We need a shaft that guides one jaw of a gripper and also drives a small gear that keeps the two jaws in step. Measure from its jaw end, jaws shut; opening moves the shaft 12.7 mm toward its jaw.

- Jaw: a D-shaped seat 5 mm deep, 9.47 mm round, flat 3.99 mm from the axis. An M5 screw reaches 8 mm in and is tightened to 3 N m.
- Bushes, 9.525 mm bore: 11.5 to 21.0 and 56.0 to 65.5.
- Wiper lips, 9.2 mm: at 7.5 and 69.5. They must stay on full round at both ends of travel.
- Gear: centre at 38.5, 11 mm off the shaft's axis on the flat's side; module 0.5, 28 teeth, 20 degrees.
- The far jaw's finger face is at 88.5.

Loads are 163 N on the teeth and 5 N m of bending. Chips and oil mist reach the ends. 1,200 a year.

The shaft runs in bronze and carries teeth, in damp surroundings, so it is stainless 420: turned, toothed while soft, then hardened and ground to 9.49 mm. That leaves 0.035 mm of play.

Thirteen tooth gaps have their middles from 35.4 to 54.2 mm. They cover the travel, yet none enters a bush: the far one starts at 56.0 when shut, and the near one ends at 33.7 when open. At a gap the section still has 67 mm³, so the full 5 N m gives 75 MPa.

A ground flat 4 mm from the axis squares the teeth to the gear and fits the seat 0.01 mm tight. It ends in a ramp at 7.05 mm, just short of the wiper's lip.

When open, the far lip sits at 82.2 mm. A length of 84 mm, with a 1.4 mm cone on the end, keeps it on full round. The cones let the wipers slide on without being cut.

The model, in CadQuery:

```python
"""Rack shaft. The jaw end lies on z = 0 and the shaft runs toward -z. Teeth and flat face +y. The flat runs out in a ramp, short of the wiper's lip."""

import math
import cadquery as cq

BODY_L = 54
PLATE_T = 5
JAW_GAP = 1.5  # jaw to end plate, closed
HOLE_LEAD_IN = 0.2  # mouth of the tapped hole
RAMP_ANGLE, RAMP_H = 20, 0.5  # every edge that a wiper passes is a ramp; its height at the shaft's ends
RAMP_SLOPE = math.tan(math.radians(RAMP_ANGLE))
BODY_END = BODY_L / 2
JAW_AT = BODY_END + PLATE_T + JAW_GAP  # inner face of a closed jaw
PITCH = {2.5: 0.45, 3: 0.5, 4: 0.7, 5: 0.8}
TAP_CLEAR = 2  # pitches of drilled hole under a thread
DRILL_POINT = 118
SHAFT_NOMINAL, SHAFT_PLAY = 9.525, 0.035  # 3/8 inch; the play is that in a bush as pressed in and sized
SHAFT_D = SHAFT_NOMINAL - SHAFT_PLAY
SHAFT_L = 84  # still fills the far wiper when open
SHAFT_V = 11
SHAFT_SCREW = 5
SHAFT_THREAD_L = 9.5
SEAT_DEPTH = 5  # the shaft's seat in the jaw
SEAT_AT = JAW_AT + SEAT_DEPTH
KEY_FLAT, KEY_CHAMFER = 4, 0.3  # a ground flat, from the rack's axis: it squares the teeth to the pinion
MODULE, TEETH, PRESSURE_ANGLE, BACKLASH = 0.5, 28, 20, 0.025  # pinion and rack are each thinned by the backlash
PITCH_R = MODULE * TEETH / 2
TOOTH_PITCH = math.pi * MODULE
RACK_LINE = SHAFT_V - PITCH_R  # pitch line, from the shaft's axis
RACK_GAPS, SPARE_GAPS, RACK_RUN_OUT = 13, 2, 1.5  # the teeth stay between the bushes over the stroke
RACK_OVERRUN = 0.5  # more run-out toward the free end, so that the pinion stays clear while the rubber stop at the open end gives
GAP_Z = [-SEAT_AT + (SPARE_GAPS - i) * TOOTH_PITCH for i in range(RACK_GAPS)]


def tap_drill(d):
    return d - PITCH[d]


def point_length(d):
    return d / 2 / math.tan(math.radians(DRILL_POINT / 2))


def turned(points):
    """A solid of revolution about z, from (radius, z) points."""
    return cq.Workplane("XZ").polyline(points).close().revolve(360, (0, 0, 0), (0, 1, 0))


def tapped(d, length):
    """A blind hole that ends in the drill's point."""
    drill = tap_drill(d)
    depth = length + TAP_CLEAR * PITCH[d]
    return turned([
        (0, 0),
        (d / 2 + HOLE_LEAD_IN, 0),
        (d / 2, -HOLE_LEAD_IN),
        (d / 2, -length),
        (drill / 2, -length),
        (drill / 2, -depth),
        (0, -depth - point_length(drill)),
    ])


def plain_shaft():
    """The end that sits in the jaw lies on z = 0."""
    r, ramp_l = SHAFT_D / 2, RAMP_H / RAMP_SLOPE
    shaft = turned([
        (0, 0),
        (r - RAMP_H, 0),
        (r, -ramp_l),
        (r, -SHAFT_L + ramp_l),
        (r - RAMP_H, -SHAFT_L),
        (0, -SHAFT_L),
    ])
    return shaft.cut(tapped(SHAFT_SCREW, SHAFT_THREAD_L))


slope = math.tan(math.radians(PRESSURE_ANGLE))
half_gap = (TOOTH_PITCH / 2 + BACKLASH) / 2
root, tip = RACK_LINE - 1.25 * MODULE, RACK_LINE + MODULE
at_root, at_tip = half_gap - 1.25 * MODULE * slope, half_gap + MODULE * slope
rise = SHAFT_NOMINAL / 2 - KEY_FLAT

key_flat = (
    cq.Workplane("YZ", origin=(0, KEY_FLAT, 0))
    .polyline([(-KEY_CHAMFER, 0), (0, -KEY_CHAMFER), (0, -SEAT_DEPTH), (rise, -SEAT_DEPTH - rise / RAMP_SLOPE), (rise, 0)])
    .close()
    .extrude(SHAFT_D, both=True)
)

rack_top = GAP_Z[0] + RACK_RUN_OUT
rack_bottom = GAP_Z[-1] - RACK_RUN_OUT - RACK_OVERRUN
outline = [(tip + SHAFT_D, rack_top), (tip, rack_top)]
for z in GAP_Z:
    outline += [(tip, z + at_tip), (root, z + at_root), (root, z - at_root), (tip, z - at_tip)]
outline += [(tip, rack_bottom), (tip + SHAFT_D, rack_bottom)]
gaps = cq.Workplane("YZ").polyline(outline).close().extrude(SHAFT_D, both=True)

result = plain_shaft().cut(key_flat).cut(gaps)
```
